- Carries drink from the bottom of an upright bottle to its mouthpiece.
- Heights in mm from the standing plane.
- Top: pushed into a soft silicone socket, 8.4 bore, from 191 up to 201, with a small rib inside. The joint must be airtight under suction and pull apart for washing.
- The passage above is 6.5 across at its narrowest; the straw must not be the bottleneck.
- Bottom: the floor's highest point is at 4, on the axis. The bottle is 86 inside, with rounded corners; no more than 50 ml may stay behind.
- Cold drinks, food contact, up to 45 °C.
- 200,000 a year, as cheap as possible.

One constant section and a low price suggest an extruded PP tube, cut square to length.

It is 9 mm outside, so it stretches the 8.4 mm socket by 0.6 mm; that grip keeps air out and still pulls off by hand. A 1 mm wall leaves a 7 mm bore, wider than the 6.5 mm passage above.

The length is 193 mm: from the socket's end at 201 mm down to 8 mm. That leaves 4 mm over the floor. The gap's inlet area is π × 7 × 4 = 88 mm², over twice the bore's 38 mm², so the square end needs no notch. About 30 ml stays below the straw's end.

The part in CadQuery (millimetres):

```python
"""Straw, drawn upright from its lower end at z = 0, which is 8 mm above the standing plane."""

import cadquery as cq

DECK_Z = 205
SPIGOT_Z = 6
STRAW_D, STRAW_WALL, STRAW_Z = 9, 1, 8
CONNECTOR_L = 30
SOCKET_L = 10
CONNECTOR_Z = DECK_Z + SPIGOT_Z + SOCKET_L - CONNECTOR_L
STRAW_L = CONNECTOR_Z + SOCKET_L - STRAW_Z
outer = STRAW_D
inner = STRAW_D - 2 * STRAW_WALL
length = STRAW_L

result = cq.Workplane("XY").circle(outer / 2).circle(inner / 2).extrude(length)
```
